A short box-shaped spine carries the suspension at each end of an outdoor robot. This is its side wall, 800 a year.

Datum: x along the spine from its middle, z from the floor. End plates bear at x ±37, each with M5 screws at z 134 and 204 and a 4 mm dowel at z 169, reaching 8 mm in. All lie 5 mm behind the wall's outer face. Suspension arms swing 4 mm outside that face. A cross bar for the shocks, 30 wide and 10 thick, has its underside at z 208.5 and M4 screws at x ±7.5. A floor sheet closes the bottom at z 124, with M3 at x ±12. Nothing may pass z 221.

A motor socket goes through at (0, 155): M16 thread, for a 2 mm panel, with a 20 mm nut inside.

One wheel brings 270 N at x 0. Its shock can lift the bar off this wall with 750 N.

With threads in all four edges, the wall has to be plate, not sheet. I mill it from 10 mm 6061, which leaves 2.5 mm beside the M5 threads and 3 mm beside the M4.

Loads are small for that. The wheel's own 270 N is less than its shock's pull on this wall, which gives 750 N × 37 mm = 28 N m at the root, or about 400 N on screws 70 mm apart. The same 750 N is shared by two M4 screws in threads 12 mm deep.

A 42 × 52 mm pocket, open inward, takes out weight. It leaves a 2 mm web, which is the panel the socket wants, and room for its nut. The pocket stops 2.4 mm below the ends of the bar's screw holes, and leaves 16 mm at each end for M5 threads and dowels.

The bar drops into a notch 35 mm wide. The extra 2.5 mm a side holds the cutter's corner radius, so the bar seats flat.

The part in CadQuery (millimetres):

```python
"""Spine side. Lies on its outer face; y is the height above the floor."""

import cadquery as cq

PITCH = {2.5: 0.45, 3: 0.5, 4: 0.7, 5: 0.8, 6: 1, 15: 1}
RUN_OUT = 3  # pitches drilled beyond a blind thread
DOWEL_TIGHT = 0.02
LOWER_Z = 134  # lower inner pivot
PIVOT_GAP = 70  # lower to upper pivot, inside and outside
UPPER_Z = LOWER_Z + PIVOT_GAP
SHEET = 2
KNEE_Z = 221  # nothing on the spine may pass this height
WEB = 2  # left under the pocket, as the motor socket's panel
WINDOW = (40, 18, 169)  # cable window in the end plate at the spine's root: wide, high, z; only z is used here, for the dowels and the pocket
SIDE_T = 10
SIDE_L = 74
SPINE_Z, SPINE_TOP_Z = 122, KNEE_Z - 0.5
SPINE_DOWEL_D = 4
SPINE_DOWEL_IN = 8
MOTOR_SOCKET_Z = 155
MOTOR_SOCKET_HOLE = 16.2
SIDE_POCKET = (42, 52)  # long, high
NOTCH_R = 2.5
FLOOR_SCREW_Y = 12
TOWER_W, TOWER_T = 30, 10
TOWER_SCREW_Y = 7.5
EYE_R = 6.5
SHOCK_TOP_Z = KNEE_Z - EYE_R - 1


def drill(mouth, way, d, depth):
    """A drilled hole's volume; way points out of the metal."""
    return cq.Workplane(cq.Plane(origin=mouth, normal=way)).circle(d / 2).extrude(-depth)


def tap(mouth, way, d, depth):
    return drill(mouth, way, d, depth).union(drill(mouth, way, d - PITCH[d], depth + RUN_OUT * PITCH[d]))


SIDE_Z, TOWER_Z = SPINE_Z + SHEET, SHOCK_TOP_Z - TOWER_T / 2
SIDE_THREADS = [*[(5, 11, (s * SIDE_L / 2, z, SIDE_T / 2), (s, 0, 0)) for s in (1, -1) for z in (LOWER_Z, UPPER_Z)],
                *[(4, 12, (s * TOWER_SCREW_Y, TOWER_Z, SIDE_T / 2), (0, 1, 0)) for s in (1, -1)],
                *[(3, 8, (s * FLOOR_SCREW_Y, SIDE_Z, SIDE_T / 2), (0, -1, 0)) for s in (1, -1)]]
SIDE_DOWELS = [((s * SIDE_L / 2, WINDOW[2], SIDE_T / 2), (s, 0, 0)) for s in (1, -1)]
SIDE_DOWEL_SEAT = (SPINE_DOWEL_D - DOWEL_TIGHT, SPINE_DOWEL_IN + 2)

notch = (
    cq.Workplane("XY", origin=(0, TOWER_Z, 0))
    .box(TOWER_W + 2 * NOTCH_R, SPINE_TOP_Z - TOWER_Z, SIDE_T, centered=(True, False, False))
    .edges("|Z and <Y")
    .fillet(NOTCH_R)
)
pocket = (
    cq.Workplane("XY", origin=(0, WINDOW[2] - 3, WEB))
    .rect(*SIDE_POCKET)
    .extrude(SIDE_T)
    .edges("|Z")
    .fillet(6.5)
)
side = (
    cq.Workplane("XY", origin=(0, SIDE_Z, 0))
    .box(SIDE_L, SPINE_TOP_Z - SIDE_Z, SIDE_T, centered=(True, False, False))
    .cut(notch)
    .cut(pocket)
    .cut(drill((0, MOTOR_SOCKET_Z, WEB), (0, 0, 1), MOTOR_SOCKET_HOLE, WEB))
)
for mouth, way in SIDE_DOWELS:
    side = side.cut(drill(mouth, way, *SIDE_DOWEL_SEAT))
for d, depth, mouth, way in SIDE_THREADS:
    side = side.cut(tap(mouth, way, d, depth))

result = side
```
